Heat must be kept out of the top of a chiller's tank, which can be at -20 °C in a 25 °C room. The tank's roof is 160 × 258 mm. Round it stands the rim of the side insulation, 204 × 302 mm outside with 47 mm corner radii, level with the roof; this part is glued to both. From the roof's centre (x right, y rear), these fittings stand up through it: 12 mm at (-15, -113), 51 mm at (-32, -30), 14 mm at (-48, 72) and 25 mm at (40, -63). The last two are 22 mm high, and their tops must stay free for a spanner. Five cable-tie mounts, 20 mm square, are glued on top at (72, 62), (72, -23), (72, -108), (11, -3) and (11, -123). The cabinet's cover is 80 mm above the roof. From y = -120.5 to -29.5, the pocket of a carrying handle reaches in over each long edge; its underside slopes at 45°, from 28 mm above the roof at x = ±88 to 11 mm at x = ±105. Make 1,000 a year.

The two 22 mm fittings set the thickness: 21 mm of foam leaves their tops 1 mm proud, so a spanner can reach what is screwed into them. Over the roof's 0.041 m², at 0.035 W/m K and 45 K, that lets in about 3 W.

Closed-cell foam keeps damp out, where open cells would soak up water and ice. It is moulded, which gives a closed skin and forms every opening at once. The outline matches the 204 × 302 mm rim, so the glued joint runs all the way round.

The sides have 1° of draft and the top edge a 14 mm radius. The radius clears the handles' pockets by 0.9 mm, where a square edge would run almost 5 mm into them. Each opening is 0.4 mm wider than its fitting at the top and 1.2 mm wider at the roof, so the core pins pull out and the pad slides on over the fittings.

Five seats, 20.4 mm square and 1 mm deep, hold the tie mounts while the glue sets.

The model, in build123d:

```python
"""Upper jacket. Origin: level with the roof, at the middle of the cabinet's front; the roof's centre is at (0, 313, 0)."""

from build123d import *

FILLER = (-32, 283)
PAD_W = 20
PAD_SEAT = 1
MAINS_X = 72
PROBES_X = 11
SHELF_Z, FOAM = 177, 21
TANK_W, TANK_L, TANK_R, TANK_Y, TANK_H = 160, 258, 25, 313, 140
TANK_Z = SHELF_Z + FOAM
ROOF_Z = TANK_Z + TANK_H
NECK = (51, 1.5)
VENT = (-15, 200)
PROBE = (-48, 385)
FLOAT = (40, 250)
STUB_D = 12
SPIGOT_D = 10
SENSOR_BOSS = (14, 8, 1)
FLOAT_BOSS = (25, 20, 1.5)
Y = Vector(0, 1, 0)
Z = Vector(0, 0, 1)
UP = (Align.CENTER, Align.CENTER, Align.MIN)


def seat(at, facing):
    return Plane(at, z_dir=facing).location


def holder(at, facing, along):
    """A seat whose y lies along the wires."""
    return Plane(at, x_dir=along.cross(facing), z_dir=facing).location


PADS = {f"{name} {k}": holder((x, y, ROOF_Z + FOAM - PAD_SEAT), Z, Y)
        for name, x, places in (("mains", MAINS_X, (375, 290, 205)), ("probes", PROBES_X, (310, 190))) for k, y in enumerate(places, 1)}
ROOF_HOLES = [(VENT, SPIGOT_D + 0.2, STUB_D + 0.4), (FILLER, NECK[0] - 2 * NECK[1], NECK[0] + 0.4),
              *[(at, size - pitch, d + 0.4) for at, (d, size, pitch) in ((PROBE, SENSOR_BOSS), (FLOAT, FLOAT_BOSS))]]


def tank_plan(grown=0):
    with BuildSketch() as plan:
        with Locations((0, TANK_Y)):
            RectangleRounded(TANK_W + 2 * grown, TANK_L + 2 * grown, TANK_R + grown)
    return plan.sketch


def foam_pins(way, openings):
    return [seat((*at, 0), way * Z) * Cone(d / 2 + 0.4, d / 2, FOAM, align=UP, mode=Mode.PRIVATE) for at, _, d in openings]


openings = ROOF_HOLES

with BuildPart() as pad:
    extrude(tank_plan(FOAM + 1), FOAM, taper=1)
    fillet(pad.edges().group_by(Axis.Z)[-1], 14)
    for pin in foam_pins(1, openings):
        add(pin, mode=Mode.SUBTRACT)
    with BuildSketch(Plane.XY.offset(FOAM - PAD_SEAT)), Locations(*[(place.position.X, place.position.Y) for place in PADS.values()]):
        RectangleRounded(PAD_W + 0.4, PAD_W + 0.4, 2)  # seats of the tie pads
    extrude(amount=PAD_SEAT, taper=-20, mode=Mode.SUBTRACT)

result = pad.part
```
